A welding robot carries its wire feeder behind the elbow. This part joins the feeder to the elbow casting. Measure x rearward from the elbow axis, y across, and z up from the casting's machined seat.

- The seat is flat from x −6 to x 87. In front of x −6 a rounded corner rises to a wall at x −17. It has four M6 threads, at x 34 and 72, y −24 and 12.
- The feeder stands on an insulating block covering x 124 to 216, y −28 to 34. Two M6 screws enter it from below, at x 154 and 186, y 4.
- The feeder's body spans x 113 to 251. The block's top is at z 29; stay below it.
- Feeder and block weigh 4 kg, centred near x 182, y 30 and z 100. Hard stops multiply that by up to four, sideways and lengthwise as well as down, so allow 160 N.
- Welding shop: dust and spatter.
- 800 a year.

The feeder hangs 95 mm beyond the seat's edge, so this is a short cantilever: 160 N × 95 mm = 15 N m. A flat 3 mm sheet 86 mm wide would carry it at nearly 120 MPa, but would bounce and disturb the wire feed. Turning up both long edges to 19 mm makes a channel. The stress falls to about 27 MPa, and the section is some forty times stiffer for two bends.

That is for a load straight down in the shelf's middle, at y −3, but the weight sits 100 mm up and 33 mm to one side. Thrown sideways, it twists the shelf by 160 N × 100 mm = 16 N m, which bends one edge up and the other down at about 80 MPa. Straight down, it twists the shelf by 160 N × 33 mm = 5 N m, which adds 26 MPa to the 27: 53 MPa. Thrown lengthwise, it bends the shelf by 16 N m: 28 MPa. The worst case is 160 N on a slant between all three: √(80² + 53² + 28²) = 100 MPa. That is under half of S235's yield, so the channel holds.

I cut it by laser from 3 mm S235, bend it with a 3 mm inside radius and powder coat it. The flat between the bends runs from y −40 to 34, so the block sits fully on it, and the edges stay 10 mm below the block's top.

The shelf runs from x −4, clear of the rounded corner, to x 250, 1 mm short of the feeder's rear. Six 6.6 mm holes take the screws, and two more lie along the near edge. The rear corners of the turned-up edges are cut off by 6 mm.

CAD program (FreeCAD, mm):

```python
"""Feeder shelf."""

import math
import FreeCAD as App
import Part
from FreeCAD import Vector


def polar(radius, angle, centre=(0, 0)):
    return (centre[0] + radius * math.cos(math.radians(angle)), centre[1] + radius * math.sin(math.radians(angle)))


CLEAR = {3: 3.4, 4: 4.5, 5: 5.5, 6: 6.6, 8: 9, 10: 11}
SHELF_SCREWS = [(x, y) for x in (34, 72) for y in (-24, 12)]
FEEDER_AT = 182
SHELF_END = 250
SHELF_SHEET = 3
SHELF_SIDES = (-46, 40)
PAD_SCREWS = [(-28, 4), (4, 4)]
SHELF_START, SHELF_HIGH, SHELF_NOSE = -4, 19, (6, 13)
SHELF_HOLES = SHELF_SCREWS + [(FEEDER_AT + x, y) for x, y in PAD_SCREWS] + [(x, SHELF_SIDES[0] + 16) for x in (152, 226)]


def line(a, b):
    return Part.LineSegment(Vector(SHELF_START, *a), Vector(SHELF_START, *b)).toShape()


def bend(centre, radius, start, end):
    """A quarter round about a centre in the section, between two bearings."""
    points = [Vector(SHELF_START, *polar(radius, a, centre)) for a in (start, (start + end) / 2, end)]
    return Part.Arc(*points).toShape()


t, (near, far) = SHELF_SHEET, SHELF_SIDES
near_centre, far_centre = (near + 2 * t, 2 * t), (far - 2 * t, 2 * t)

section = Part.Wire([
    line((near, SHELF_HIGH), (near, 2 * t)),
    bend(near_centre, 2 * t, 180, 270),
    line((near + 2 * t, 0), (far - 2 * t, 0)),
    bend(far_centre, 2 * t, 270, 360),
    line((far, 2 * t), (far, SHELF_HIGH)),
    line((far, SHELF_HIGH), (far - t, SHELF_HIGH)),
    line((far - t, SHELF_HIGH), (far - t, 2 * t)),
    bend(far_centre, t, 360, 270),
    line((far - 2 * t, t), (near + 2 * t, t)),
    bend(near_centre, t, 270, 180),
    line((near + t, 2 * t), (near + t, SHELF_HIGH)),
    line((near + t, SHELF_HIGH), (near, SHELF_HIGH)),
])
shelf = Part.Face(section).extrude(Vector(SHELF_END - SHELF_START, 0, 0))

# sloped nose of both lips
corners = [(SHELF_END - SHELF_NOSE[0], SHELF_HIGH), (SHELF_END, SHELF_NOSE[1]), (SHELF_END, SHELF_HIGH)]
nose = Part.makePolygon([Vector(x, near, z) for x, z in corners + corners[:1]])
shelf = shelf.cut(Part.Face(nose).extrude(Vector(0, far - near, 0)))

# screw holes
holes = [Part.makeCylinder(CLEAR[6] / 2, t + 2, Vector(x, y, -1)) for x, y in SHELF_HOLES]
shelf = shelf.cut(Part.makeCompound(holes))

result = shelf.removeSplitter()
Part.show(result)
```
